At each end of a motor's stator stack, this piece keeps the coil heads off the iron and inside their space; two a motor make 8,000 a year. Taking the stack's end face and axis as datum, the iron is 74 mm outside and 42 mm in the bore, with twelve 6 mm teeth between slots that run from 22.6 to 33.2 mm radius and open 2.6 mm wide to the bore. It has two 2 mm holes at 34 mm radius, opposite each other behind teeth. The coils need 3 mm of creepage to the iron and rise up to 7.2 mm above it, between 23.9 and 32.6 mm radius. At one end a ring-shaped circuit board rests 8 mm above the iron. The housing round it is at least 73 mm in bore, the winding may reach 145 °C, and the drive's bus is about 311 V.

It needs insulation, heat resistance and fine detail, so I mould it in flame-retardant PBT with 30 % glass.

The plate is 3 mm thick, which is the creepage asked for, and repeats the iron's slots so that the wire passes straight through. At 71 mm outside it clears the housing by at least 1 mm all round.

Wire pulled tight round a tooth tends to slip towards the bore. Twelve guards, 1.5 mm thick and 5.8 mm wide, stop it; they stand 6.5 mm above the iron. Outside the coils a 1.5 mm rim rises to 8 mm and carries the circuit board, 0.8 mm clear of the highest turns.

Two 1.9 mm pegs, 2.5 mm long, drop into the stack's holes, so they centre the piece and set its angle before winding. Guards and rim stand on one side and the pegs on the other, all tapered, so a plain two-part mould will do.

CAD program (build123d, mm):

```python
"""End insulator."""

import math
from build123d import *

STATOR_BORE = 42
SLOTS, TOOTH_W, SLOT_IN, SLOT_OUT, SLOT_MOUTH, SLOT_R = 12, 6, 22.6, 33.2, 2.6, 0.8
END_T, END_H, END_WALL_IN, END_D, END_GUARD = 3, 8, 34, 71, (22.4, 23.9, 6, 6.5)  # 3 mm of creepage from coil to core; guard: from, to, width, height
PEG_D = 1.9
PEG_L = 2.5
PEG_R = 34


def tan(degrees):
    return math.tan(math.radians(degrees))


def polar(r, degrees):
    return r * math.cos(math.radians(degrees)), r * math.sin(math.radians(degrees))


def outline(corners, plane=Plane.XY):
    """A closed sketch through (x, y) or (x, y, radius of that corner)."""
    points = [c[:2] for c in corners]
    clockwise = sum((b[0] - a[0]) * (b[1] + a[1]) for a, b in zip(points, points[1:] + points[:1])) > 0
    with BuildSketch(plane) as sketch:
        Polygon(*(points[::-1] if clockwise else points), align=None)
        for radius in sorted({c[2] for c in corners if len(c) > 2}):
            spots = [Vector(*c[:2]) for c in corners if c[2:] == (radius,)]
            fillet([v for v in sketch.vertices() if any((Vector(v) - s).length < 1e-5 for s in spots)], radius)
    return sketch.sketch


def half_section(corners):
    """A sketch through (radius, z), to be revolved about z."""
    return outline(corners, Plane.XZ)


def discs(points, d, plane=Plane.XY):
    with BuildSketch(plane) as sketch:
        with Locations(*points):
            Circle(d / 2)
    return sketch.sketch


def level(z):
    return Plane.XY.offset(z)


def slot_half_width(x, inset=0):
    return x * tan(180 / SLOTS) - (TOOTH_W / 2 + inset) / math.cos(math.pi / SLOTS)


def slot_corners():
    """A slot about +x, with its mouth running out into the bore."""
    half = [(STATOR_BORE / 2 - 1, SLOT_MOUTH / 2), (SLOT_IN, SLOT_MOUTH / 2), (SLOT_IN, slot_half_width(SLOT_IN), SLOT_R), (SLOT_OUT, slot_half_width(SLOT_OUT), SLOT_R)]
    return [(x, -y, *r) for x, y, *r in half] + half[::-1]


def slotted_ring(outside, bore):
    with BuildSketch() as sketch:
        Circle(outside / 2)
        Circle(bore / 2, mode=Mode.SUBTRACT)
        slot = outline(slot_corners())
        with PolarLocations(0, SLOTS):
            add(slot, mode=Mode.SUBTRACT)
    return sketch.sketch


PEGS = [polar(PEG_R, 180 / SLOTS + 180 * k) for k in range(2)]

near, far, wide, high = END_GUARD
with BuildPart() as part:
    extrude(slotted_ring(END_D, STATOR_BORE + 0.2), amount=END_T)
    revolve(half_section([(END_WALL_IN, END_T), (END_D / 2, END_T), (END_D / 2 - 0.1, END_H), (END_WALL_IN + 0.1, END_H)]), Axis.Z)
    with BuildSketch(level(END_T)):  # guards that keep the turns out of the bore
        with PolarLocations((near + far) / 2, SLOTS, 180 / SLOTS):
            Rectangle(far - near, wide - 0.2)
    extrude(amount=high - END_T, taper=1)
    extrude(discs(PEGS, PEG_D), amount=-PEG_L, taper=2)

result = part.part
```
